- Purpose: carry a ring magnet in front of a gripper's piston, so that switches outside the cylinder can sense it.
- Datum: the rod's shoulder, 9 mm across, facing rearward; a 6.46 mm spigot stands behind it.
- Magnet: bonded ferrite, 31 x 22 x 4 mm; brittle, must not be clamped.
- Behind: the piston's front face, flat but for an O-ring's seat 8.9 mm across round the spigot, which the holder closes; the face sits 2.4 mm behind the datum and is pulled forward by an M4 screw.
- Ahead: an 18 x 2.5 mm bumper on the rod, touching the datum plane. It lands on a fixed bush, 16 mm across.
- The cylinder's end wall is 4.5 mm ahead of the datum at the end of the stroke.
- Bore: 32 mm.
- Load: 563 N from piston to rod, plus the screw's clamping, about 2,500 N at its 2 N m.
- Air to 7 bar, -5 to 60 °C; 1,500 a year.

Steel would draw the magnet's field away from the switches, so the holder is aluminium, 6061-T6. Every face is round, and turning gets the magnet's seat and the bore in one chucking.

The magnet sits on a 21.8 mm core behind a flange 30 mm across and 2 mm thick. The core runs 4.2 mm past the flange, against 4 mm of magnet. The screw's force therefore goes through aluminium, and the magnet is trapped with 0.2 mm of play.

A recess 18.8 mm across and 3.8 mm deep in the front swallows the bumper and the end of the bush, which saves cylinder length. The front face still stops 0.7 mm short of the end wall. The recess leaves 1.5 mm of wall under the magnet and a 2.4 mm floor on the rod's shoulder. There, inside the shoulder's edge and outside the hole's 0.3 mm chamfer, the piston's push is 563 N / 23.6 mm² = 24 MPa. The screw adds far more: 2 N m / (0.2 x 4 mm) = 2,500 N. Together they make 3,063 N / 23.6 mm² = 130 MPa, a little over half of the 240 MPa that 6061-T6 bears before it yields. The piston presses only outside its O-ring's seat, so the floor also takes this force in shear: 3,063 N / (π x 9 mm x 2.4 mm) = 45 MPa, against about 140 MPa at yield.

The part in CadQuery (millimetres):

```python
"""Magnet holder. Its front face is at z = 0; the recess's floor carries the bumper and sits on the rod's shoulder."""

import cadquery as cq

BORE_FLOOR = 61
ROD_SEAL_Y = 51.8
ROD_SEAL_ROOM = 3.2
BUSH_L = 8
SPIGOT_D = 6.5
BUMPER_T = 2.5
HOLDER_D, HOLDER_FLANGE, HOLDER_GAP = 30, 2, 0.7
HOLDER_RECESS_D = 18.8  # takes the front bumper and the bush's end
MAGNET_BORE = 22
MAGNET_T = 4
MAGNET_PLAY = 0.2
TURNED_EDGE = 0.3
BUSH_Y = ROD_SEAL_Y + ROD_SEAL_ROOM
ROD_SHOULDER = BUSH_Y + BUSH_L + BUMPER_T
HOLDER_Y, HOLDER_L = BORE_FLOOR + HOLDER_GAP, HOLDER_FLANGE + MAGNET_T + MAGNET_PLAY
HOLDER_RECESS_L = ROD_SHOULDER - HOLDER_Y


holder = (
    cq.Workplane("XY")
    .circle(HOLDER_D / 2)
    .extrude(HOLDER_FLANGE)
    .faces(">Z")
    .workplane()
    .circle((MAGNET_BORE - MAGNET_PLAY) / 2)
    .extrude(HOLDER_L - HOLDER_FLANGE)
    .faces("<Z")
    .workplane()
    .cboreHole(SPIGOT_D, HOLDER_RECESS_D, HOLDER_RECESS_L)
)
holder = holder.faces("<Z").edges().chamfer(TURNED_EDGE)
holder = holder.faces("|Z").faces(">Z[-2]").edges(cq.selectors.RadiusNthSelector(0)).chamfer(TURNED_EDGE)
holder = holder.faces(">Z").edges(cq.selectors.RadiusNthSelector(-1)).chamfer(TURNED_EDGE)

result = holder
```
